The top surface of a vacuum station's hinged lid is a separate skin, fixed to a ribbed ABS liner that carries the hinge and the seal. With the liner's brim as height zero, the brim measures 222 × 184 mm with 42 mm corners. A tongue 1.3 mm wide and 0.8 mm high runs round it, its outer side 2.3 mm in from the edge, and the liner's ribs stand 1.6 mm high out to 100 mm sideways and 81 mm front to back from the middle. The skin is the most visible face of the product and must match the glossy white shell below it; it gets wiped, and people lean a hand on it with about 100 N. Production is 60,000 a year.

Gloss and a sound joint to an ABS liner both call for ABS, injection-moulded in a polished tool and gated on the rear edge, where the mark is out of sight.

A large flat panel shows every ripple and tends to look sunken, so the top rises by 2.7 mm from edge to middle. The underside follows it, which keeps the wall between about 2.3 and 2.8 mm and avoids sink marks. A rise that stopped 37 mm in from the edge would leave the middle 149 × 111 mm flat, where ripples would still show, so the crown runs on, ever more gently, to a strip of 45 × 7 mm.

The skin measures 223 × 185 mm and overhangs the brim by 0.4 mm all round, so the joint stays in its shadow even if the two mouldings differ slightly. A step inside the rim, 0.9 mm deep, fits round the tongue and centres the skin for welding. An ultrasonic weld needs an energy director: flat on flat, the ABS melts unevenly and the joint is weak. So a pointed ridge 0.5 mm high runs all round the step's floor, over the middle of the tongue; it bridges the 0.1 mm gap there and leaves 0.4 mm to melt.

It clears the ends of the ribs by 0.2 mm and their middles by up to 1.9 mm. At rest nothing prints through the gloss; under a hand the skin bends a little and then lands on the ribs.

The part in CadQuery (millimetres):

```python
"""Tower lid. The liner's brim, the brief's height zero, lies at z = 375; the lid's middle is at x = 0, y = 251."""

import math
import cadquery as cq

TOWER_Y = 251
TOWER_X = 109
TOWER_DEPTH = 90
TOWER_CORNER = 40
TOWER_DRAFT = 0.5
SEAM_Z = 171
BRIM_Z = 375
TOWER_TOP = 381
FLANGE_Z = 363.8


def tile(w, h, r):
    return cq.Sketch().rect(w, h).vertices().fillet(r).reset()


def prism(sketch, start, end, draft):
    """The sketch, true to size at start, run to end; its sides lean in by the draft."""
    return cq.Workplane("XY", origin=(0, TOWER_Y, start)).placeSketch(sketch).extrude(end - start, taper=draft)


def taper(z):
    return (z - SEAM_Z) * math.tan(math.radians(TOWER_DRAFT))


def tower_plan(z, inset=0):
    grow = taper(z) - inset
    return tile(2 * (TOWER_X + grow), 2 * (TOWER_DEPTH + grow), TOWER_CORNER + grow)


def crown_plan(inset):
    """The tower's plan at the flange, with corners that shrink in step, so that the crown can run on to the middle."""
    half = TOWER_DEPTH + taper(FLANGE_Z) - inset
    return tile(2 * (half + TOWER_X - TOWER_DEPTH), 2 * half, 0.45 * half)


def crown_loft(sections, ruled=False):
    """A loft through the crown's plans, given as (inset, z)."""
    wires = [crown_plan(inset).wires().val().moved(cq.Location((0, TOWER_Y, z))) for inset, z in sections]
    return cq.Workplane(obj=cq.Solid.makeLoft(wires, ruled))


def make_tower_lid():
    lid = prism(tower_plan(FLANGE_Z, -0.8), BRIM_Z, 378.3, 1).faces(">Z").edges().fillet(1)
    # the crown
    lid = lid.union(
        crown_loft(((0.4, 378.1), (9, 379.4), (21, 380.2), (36, 380.6), (62, 380.9), (88, TOWER_TOP)))
    )
    lid = lid.cut(prism(tower_plan(FLANGE_Z, 1.8), BRIM_Z, BRIM_Z + 0.9, 0))
    lid = lid.cut(prism(tower_plan(FLANGE_Z, 3.2), BRIM_Z, 376.2, 5))
    # the underside follows the crown
    lid = lid.cut(crown_loft(((4, 376.2), (24.6, 378), (88, TOWER_TOP - 2.5)), ruled=True))
    # energy director, drawn as moulded: 0.4 of it melts on the liner's tongue
    director = prism(tower_plan(FLANGE_Z, 2.2), BRIM_Z + 0.9, BRIM_Z + 0.4, 30).cut(
        prism(tower_plan(FLANGE_Z, 2.9), BRIM_Z + 0.9, BRIM_Z + 0.4, -30)
    )
    return lid.union(director)


result = make_tower_lid()
```
